A 10.5 kg catamaran, 12.5 kg with its payload, needs a front end for each hull, so two a year. It meets pool walls at walking pace, and ashore each bow rests on the ground with about 30 N.

Measured from the joint with the hull length behind:
- Match that length's outside: 100 wide, 164 deep, keel flat 36 wide, bilge radius 72 up to 60 high.
- Its lap reaches 15 into this piece, with its outer face 2.8 inside the hull's surface. The joint is glued.
- A flat deck is glued on top and cut to this piece's outline. Two blocks under it, each 50 wide, 20 long and 15 deep, sit with their middles 35 and 205 ahead.
- Foam is poured in from above before the deck goes on.
- The printer takes pieces up to 380.

The shape curves two ways and only two are made, so it is printed from nylon powder in PA12, then sealed and painted. At 292 long it fits the printer upright on its aft end.

Two facets, each 35° to the centreline, part the water. They curve under on a 300 radius, so the stem sweeps back toward the keel. A 6 mm radius rounds the stem where it meets walls.

The 2.4 skin leaves 0.4 a side round the lap for filled epoxy. Two ribs, 30 and 165 ahead of the joint, stiffen the bilge up to 83 above the keel, with floors 25 high across the bottom. The first stands well clear of the 15 mm lap.

The top opening lies 12 inside the edge. It is still 76 wide at the deck's forward block, and the foam is poured through it. The flange round it takes the deck's glue.

The part in build123d (millimetres):

```python
"""Bow section."""

from math import cos, radians, sin, sqrt, tan
from build123d import *

CUT = Mode.SUBTRACT
FORWARD = (0, -1, 0)
SIDES = (1, -1)  # port, starboard
HULL_W = 100
HULL_L = 780
STERN_Y = 382
SEAM_YS = (116, -106)  # the printer takes 380 at most, so each hull has two glued seams; this piece runs forward from the second
HULL_H, BILGE_H, BILGE_R = 170, 60, 72  # depth and bilge under water
BOW_ANGLE, STEM_R, NOSE_R = 35, 300, 6
WALL = 2.4
GUNWALE = 12
LAP = 15
DECK_T = 6
SHELL_H = HULL_H - DECK_T
NOSE_SETBACK = NOSE_R / sin(radians(BOW_ANGLE)) - NOSE_R
BOW_L = HULL_L - STERN_Y + SEAM_YS[1]
RIB_YS, RIB_H, RIB_TOP, FLOOR_H = (30, 165), 10, 83, 25  # from a section's aft end


def hull_section(inset=0, y=0):
    """The hull's cross-section, so far inside the skin."""
    side, radius = HULL_W / 2 - inset, BILGE_R - inset
    keel = HULL_W / 2 - BILGE_R + sqrt(radius**2 - (BILGE_H - inset) ** 2)
    with BuildSketch(Plane.XZ.offset(-y)) as section:
        with BuildLine():
            Polyline((-side, BILGE_H), (-side, SHELL_H - inset), (side, SHELL_H - inset), (side, BILGE_H))
            RadiusArc((side, BILGE_H), (keel, inset), radius)
            Line((keel, inset), (-keel, inset))
            RadiusArc((-keel, inset), (-side, BILGE_H), radius)
        make_face()
    return section.sketch


def hull_plan(inset, aft, length):
    """The deck's outline, so far inside its edge."""
    half, angle = HULL_W / 2 - inset, radians(BOW_ANGLE)
    apex = aft - length - NOSE_SETBACK + inset / sin(angle)
    shoulder = apex + half / tan(angle)
    with BuildSketch() as plan:
        Polygon((0, apex), (half, shoulder), (half, aft), (-half, aft), (-half, shoulder), align=None)
        fillet(plan.vertices().sort_by(Axis.Y)[0], NOSE_R)
    return plan.sketch


def rib_section(y, top=RIB_TOP):
    """A rib round the bilge, with a floor across the keel."""
    with BuildSketch(Plane.XZ) as room:
        add(Plane.XZ.to_local_coords(hull_section(WALL + RIB_H)))
        Rectangle(HULL_W, 2 * FLOOR_H, mode=CUT)
    with BuildSketch(Plane.XZ.offset(y)) as rib:
        add(Plane.XZ.to_local_coords(hull_section(WALL / 2)))
        add(room.sketch_local, mode=CUT)
        Rectangle(HULL_W, 2 * top, mode=Mode.INTERSECT)
    return rib.sketch


def bow_body(inset):
    """Two facets, each curved under, meet in a rounded stem."""
    with BuildPart() as body:
        extrude(hull_section(inset), BOW_L + LAP, dir=FORWARD)
        for side in SIDES:
            outward = Vector(side * cos(radians(BOW_ANGLE)), -sin(radians(BOW_ANGLE)))
            with BuildSketch(Plane((0, -BOW_L - NOSE_SETBACK, SHELL_H), x_dir=outward, z_dir=outward.cross(Vector(0, 0, 1)))):
                with Locations((-STEM_R, 0)):
                    Circle(STEM_R - inset)
            extrude(amount=HULL_L, both=True, mode=Mode.INTERSECT)
        stem = [e for e in body.edges() if e.bounding_box().size.X < 0.01 and abs(e.center().X) < 0.01]
        fillet(stem, NOSE_R - inset)
    return body.part


with BuildPart() as bow:
    add(bow_body(0))
    add(bow_body(WALL), mode=CUT)
    extrude(Pos(Z=SHELL_H) * hull_plan(GUNWALE, 0, BOW_L), 2 * WALL, dir=(0, 0, -1), mode=CUT)
    for y in RIB_YS:
        extrude(rib_section(y), WALL, dir=FORWARD)

result = bow.part
```
